We need a closure for the foot of the cable tube in an industrial robot arm. The tube stands upright on the arm's first axis and doesn't turn. Its bore is 58 mm, with a 1 mm chamfer at the lower end, where this part goes in from below.

Through the middle runs the cable harness, in a greased sleeve 20 mm across. It must be held still here, because 464 mm further along its upper end turns ±170° with the arm. The part can be threaded on while the harness is being made up.

The tube is open at the top, so splashes and dust fall in. They must not pass into the base, which holds the electrical connections. A drain pipe of 8 mm outside diameter leads them down and out. Its axis is parallel to the tube's and 20 mm from it. Expect 0 to 45 °C, grease and mild detergent. We build 400 arms a year, with one closure in each.

The closure has to seal on three round things at once: the tube, the harness sleeve and the drain pipe. A soft disc that is slightly oversize outside and undersize in its holes does this without any other parts. NBR stands the grease.

The disc is 58.6 mm across for the 58 mm tube. Its middle hole is 19.4 mm for the 20 mm sleeve, so it also grips the harness. Whether that grip holds against the twist is to be tested. The drain hole is 7.7 mm for the 8 mm pipe and sits 20 mm off centre, which leaves more than 5 mm of rubber on either side of it.

The disc is 12 mm thick, of which 11 mm bears on the bore above the chamfer. It needs no slit that could leak, since it is threaded on as the harness is made up. Every cut runs straight through, so a water jet makes it from sheet without any tool, which suits 400 a year. A steel-rule die won't do: in rubber this thick its cuts come out hollow, which can use up the 0.15 to 0.3 mm a side that makes the disc seal.

The model, in OpenSCAD:

```openscad
// J1 grommet. It is threaded on when the harness is made up, and seals on the end of its sleeve.

$fn = 96;

J1_TUBE_BORE = 58;
BUNDLE = 20;  // across, through J1
GROMMET_THICK = 12;
GROMMET_OVER = 0.6;
DRAIN_D = 8;  // leads what falls into the open tube through the floor plate
DRAIN_TIGHT = 0.3;
DRAIN_AT = [0, 20, 0];

eps = 0.01;

module bore(d, long) {
    translate([0, 0, -eps])
        cylinder(d = d, h = long + 2 * eps);
}

module sleeve(bore, outside, long) {
    difference() {
        cylinder(d = outside, h = long);
        bore(bore, long);
    }
}

module grommet() {
    difference() {
        sleeve(BUNDLE - GROMMET_OVER, J1_TUBE_BORE + GROMMET_OVER, GROMMET_THICK);
        translate(DRAIN_AT)
            bore(DRAIN_D - DRAIN_TIGHT, GROMMET_THICK);
    }
}

grommet();
```
